A bench instrument has an open bay at one front corner, where the user places sample tubes. This part closes the bay off from the room behind and beside it.

Heights are from the top of the case floor, widths from the inner face of the case side, depths forward from the bay's rear face.

- Bay: 190 wide, 131.5 deep to the back of the front panel.
- The case's lower corner has an inside radius of 23.
- A removable deck lies with its underside at 171 and rests partly on this part: up to 40 N.
- The part joins permanently to the floor and side behind the bay, and to the back of the front panel beside it. All are 2 mm aluminium sheet.
- No opening may admit a 12 mm finger.
- Wiped with 70% ethanol; splashed with saline and dilute bleach.
- 400 a year.

The bay needs two closed sides and something to carry the deck, so one bent sheet does both. It is 2 mm aluminium 5052, laser-cut and folded with a 2 mm inside radius. It matches the case sheet, so it can be spot-welded to it and powder-coated with it.

The web runs across the back of the bay, turns forward along its side and ends in a 20 mm flange against the front panel. A foot and a side flange, both 20 wide, point backward, out of the user's sight. The top flange points forward, 14 wide, with its upper face at 171, where the deck lands.

The web itself stops 4 mm short of floor, deck and case side, which leaves room for the bends. Its lower corner has a radius of 19, so the same 4 mm gap follows the case's 23 mm corner. The side leg has no flange at floor or deck. A 4 mm slit stays open there, too narrow for a finger.

The model, in FreeCAD:

```python
"""Bay wall, in the instrument's coordinates: front toward +y, up is +z.

The brief's datums lie at x = -178 (inner face of the case side), y = 280 (bay's rear face) and z = 17 (top of the case floor).
"""

import math

import FreeCAD as App
import Part
from FreeCAD import Vector

T = 2  # sheet; bends have an inside radius of one thickness
BEND = 2 * T
HALF, CORNER, UNDER = 180, 25, 15  # shell: half width, lower corners, underside
FLOOR = UNDER + T
FRONT = 415.5
FACE = FRONT - T
BAY_X = 12
BAY_Y = 280
BAY_Z = 186
DECK = BAY_Z + 2 * T


def strip(points, z_dir, width, t=T):
    """Bent sheet, by the corners of its middle line; all bends are square."""
    edges = []
    # along one side of the sheet, then back along the other
    for path in (points, points[::-1]):
        ways = [(q - p).normalize() for p, q in zip(path, path[1:])]
        shifts = [way.cross(z_dir) * (t / 2) for way in ways]
        start = path[0] + shifts[0]
        for i, point in enumerate(path[1:-1]):
            a, b = ways[i], ways[i + 1]
            corner = point + shifts[i] + shifts[i + 1]
            radius = 1.5 * t - shifts[i].dot(b)
            p = corner - a * radius
            middle = corner + (b - a) * (radius * (1 - math.sqrt(0.5)))
            q = corner + b * radius
            edges.append(Part.LineSegment(start, p).toShape())
            edges.append(Part.Arc(p, middle, q).toShape())
            start = q
        end = path[-1] + shifts[-1]
        edges.append(Part.LineSegment(start, end).toShape())
        edges.append(Part.LineSegment(end, path[-1] - shifts[-1]).toShape())
    return Part.Face(Part.Wire(edges)).extrude(z_dir * width)


x, y, low, side = BAY_X + T / 2, BAY_Y - T / 2, FLOOR + BEND, HALF - 1.5 * T
half, high = HALF - T - BEND, DECK - T - BEND
X, Z = Vector(1, 0, 0), Vector(0, 0, 1)

wall = strip(
    [Vector(-half, y, low), Vector(x, y, low), Vector(x, FACE - 1.5 * T, low), Vector(x + 19, FACE - 1.5 * T, low)],
    Z, high - low)
corner = [e for e in wall.Edges if e.CenterOfMass.distanceToPoint(Vector(-half, y, low)) < 0.01]
wall = wall.makeFillet(CORNER - T - BEND, corner)

flanges = [
    strip([Vector(-160, y, 44), Vector(-side, y, 44), Vector(-side, y - 19, 44)], Z, high - 44 - T),
    strip([Vector(-150, y, 30), Vector(-150, y, FLOOR + T / 2), Vector(-150, y - 19, FLOOR + T / 2)], X, 154),
    strip([Vector(-170, y, 170), Vector(-170, y, BAY_Z + T / 2), Vector(-170, y + 13, BAY_Z + T / 2)], X, 174),
]

result = wall.multiFuse(flanges).removeSplitter()
Part.show(result)
```
